- Job: joins the front of a driverless forklift's roof frame to the top of its mast, so that roof and rear posts steady the mast. It must come off with the roof.
- Datum: the floor and the truck's mid-plane; the plate stands upright across the truck.
- Mast: a flat steel face up to 1,962 mm high, with M12 threads at 0 and 295 mm each side, at heights of 1,817 and 1,938 mm.
- Roof frame: steel tube, underside at 2,100 mm, with side bars 444 to 484 mm from the middle.
- Upright steel gussets, 5 mm thick, run fore and aft with their inner faces at 479 mm, from 1,915 mm up.
- A navigation laser looks forward through here: keep open 380 mm each side, from 1,980 to 2,100 mm.
- Load: 1.7 kN fore and aft, and 35 kg of roof.
- 200 a year.

The laser wants the middle open just where the roof meets the mast, so the plate is a broad U. Its base is bolted to the mast, and two legs rise outside the laser's view to the roof frame.

It is laser-cut from 8 mm S355 and welded to the roof frame and the gussets; six 13.5 mm holes take the M12 bolts, so the roof lifts off as one piece.

The opening is 784 mm wide and starts at 1,965 mm, just above the mast's face, with 15 mm corners. The legs run from 392 to 479 mm, where they meet the gussets. Taken as a plain cantilever, each 87 mm leg sees 0.85 kN × 135 mm / (87 × 8² / 6) = 124 MPa, and the gussets lower that.

Below 1,915 mm, where the gussets end, the sides step in to 424 mm and slope to 362 mm at the foot, which still leaves 67 mm beside the outer bolts.

The part in CadQuery (millimetres):

```python
"""Guard plate, drawn lying flat: x runs across the truck from its mid-plane, y is the height above the floor, and z is the thickness."""

import cadquery as cq

GUARD_BOLT_Y = (-295, 0, 295)
GUARD_BOLT_Z = (1817, 1938)
ROOF_Z = 2100
ROOF_HALF = 484
GUARD_PLATE_T, GUSSET_T = 8, 5
CLEAR = {3: 3.4, 4: 4.5, 5: 5.5, 6: 6.6, 8: 9, 10: 11, 12: 13.5, 16: 17.5}


def twin(*corners):
    """The corners of an outline that is symmetric about its upright axis, from those of its right half."""
    return [*corners, *[(-x, y) for x, y in reversed(corners)]]


GUARD_BOLTS = [(y, z) for z in GUARD_BOLT_Z for y in GUARD_BOLT_Y]


def make_guard_plate():
    edge = ROOF_HALF - GUSSET_T
    return (
        cq.Workplane("XY")
        .polyline(twin((362, 1792), (424, 1915), (edge, 1915), (edge, ROOF_Z), (392, ROOF_Z), (392, 1965)))
        .close()
        .extrude(GUARD_PLATE_T)
        .edges("|Z").filter(lambda e: abs(e.Center().y - 1965) < 0.01).fillet(15)
        .edges("|Z").filter(lambda e: abs(abs(e.Center().x) - 424) < 0.01).fillet(10)
        .edges("|Z").filter(lambda e: abs(e.Center().y - 1792) < 0.01).fillet(8)
        .faces(">Z").workplane(origin=(0, 0, 0))
        .pushPoints(GUARD_BOLTS)
        .hole(CLEAR[12])
    )


result = make_guard_plate()
```
